A toy robot's foot drive needs one double gear that serves as both middle stages between motor and wheel, each stage reducing 3.6:1 at 11.5 mm between shafts; 240,000 are needed a year. It runs free on a fixed 2 mm steel pin, is driven by a 10-tooth pinion (module 0.5, 20°, shift +0.4) at up to 2,500 rpm, and drives a 36-tooth gear (shift -0.4) whose near face lies 3 mm further along the shafts, or 3.2 mm at the last stage, where that gear is 3 mm wide. With the motor stalled, the wheel's shaft sees 0.1 N m.

The last stage decides the strength: 0.1 N m on a gear of 9 mm pitch radius is 11 N on the small teeth. Over about 2.9 mm of shared width that bends them to roughly 25 MPa, which acetal carries, and acetal also runs well on a steel pin.

The large gear has 36 teeth and is 2.5 mm wide, which leaves 0.5 mm to the next gear's plane. The 10-tooth pinion beside it is 3.6 mm long, so it reaches across the next gear in either position, but for 0.1 mm at the last stage. Its shift of +0.4 removes nearly all undercut, and -0.4 on the large gear keeps the 11.5 mm centres.

The 2.1 mm bore runs the full 6.1 mm, which steadies the gear on its pin. It is injection moulded in one piece. The gate sits in a well 2.4 mm across and 0.6 mm deep, so its stub stays below the running face.

CAD program (FreeCAD, mm):

```python
"""Idler gear."""

import math
import FreeCAD as App
import Part
from FreeCAD import Vector

GAP = 0.3  # between mouldings that pass each other
PINION, SPUR = (0.5, 10, 0.4), (0.5, 36, -0.4)
BACKLASH, DEDENDUM, ROOT_ROUND = 0.2, 1.25, 0.25  # modules: in a pair; below the pitch circle; height of the rounded root
GEAR_SEAT = 2.1
GEAR_FACE = 2.5
PINION_FACE = 3.6
GATE_R, GATE_WELL_D, GATE_WELL_DEPTH = 4, 2.4, 0.6  # a foot gear's pin gate, and the well that it lies in

X = Vector(1, 0, 0)


def lean(depth, degrees):
    """How far a drafted wall leans over that depth."""
    return abs(depth) * math.tan(math.radians(degrees))


def funnel(d, mouth, size):
    """The chamfer at the mouth of a bore that runs on along the axis."""
    return Part.makeCone(d / 2 + size, d / 2 - 0.2, size + 0.2, Vector(mouth, 0, 0), X)


def teeth(gear):
    """The face of an involute gear, 20 degrees, with rounded roots, across x at x = 0, with a tooth on the y axis."""
    m, z, shift = gear
    base, root, tip = m * z / 2 * math.cos(math.radians(20)), m * (z / 2 - DEDENDUM + shift), m * (z / 2 + 1 + shift - 0.1 * (shift > 0))
    fillet_top = root + m * ROOT_ROUND
    foot = max(base, fillet_top)

    def involute(r):
        a = math.acos(min(base / r, 1))
        return math.tan(a) - a

    def half(r):
        return (math.pi / 2 + 2 * shift * math.tan(math.radians(20)) - BACKLASH / 2) / z + involute(m * z / 2) - involute(r)

    def point(r, side, k):
        a = 2 * math.pi * k / z + side * half(r)
        return Vector(0, r * math.cos(a), r * math.sin(a))

    edges = []
    middle = (foot + tip) / 2
    for k in range(z):
        if fillet_top < base:
            edges.append(Part.LineSegment(point(fillet_top, -1, k), point(foot, -1, k)).toShape())
        edges.append(Part.Arc(point(foot, -1, k), point(middle, -1, k), point(tip, -1, k)).toShape())
        edges.append(Part.LineSegment(point(tip, -1, k), point(tip, 1, k)).toShape())
        edges.append(Part.Arc(point(tip, 1, k), point(middle, 1, k), point(foot, 1, k)).toShape())
        if fillet_top < base:
            edges.append(Part.LineSegment(point(foot, 1, k), point(fillet_top, 1, k)).toShape())
        edges.append(Part.Arc(point(fillet_top, 1, k), point(root, 0, k + 0.5), point(fillet_top, -1, k + 1)).toShape())
    return Part.Face(Part.Wire(edges))


def spur(gear, x0, x1):
    return teeth(gear).translated(Vector(x0, 0, 0)).extrude(Vector(x1 - x0, 0, 0))


def gate_well():
    """Keeps the gate's stub under a gear's running face."""
    r = GATE_WELL_D / 2
    return Part.makeCone(r + lean(GATE_WELL_DEPTH, 3), r, GATE_WELL_DEPTH, Vector(0, 0, GATE_R), X)


def make_idler_gear():  # runs free on its pin
    gear = spur(SPUR, 0, GEAR_FACE).fuse(spur(PINION, GEAR_FACE, GEAR_FACE + PINION_FACE)).removeSplitter()
    gear = gear.cut(Part.makeCylinder(GEAR_SEAT / 2, 40, Vector(-20, 0, 0), X))
    gear = gear.cut(funnel(GEAR_SEAT, 0, GAP))
    return gear.cut(gate_well()).removeSplitter()


result = make_idler_gear()
Part.show(result)
```
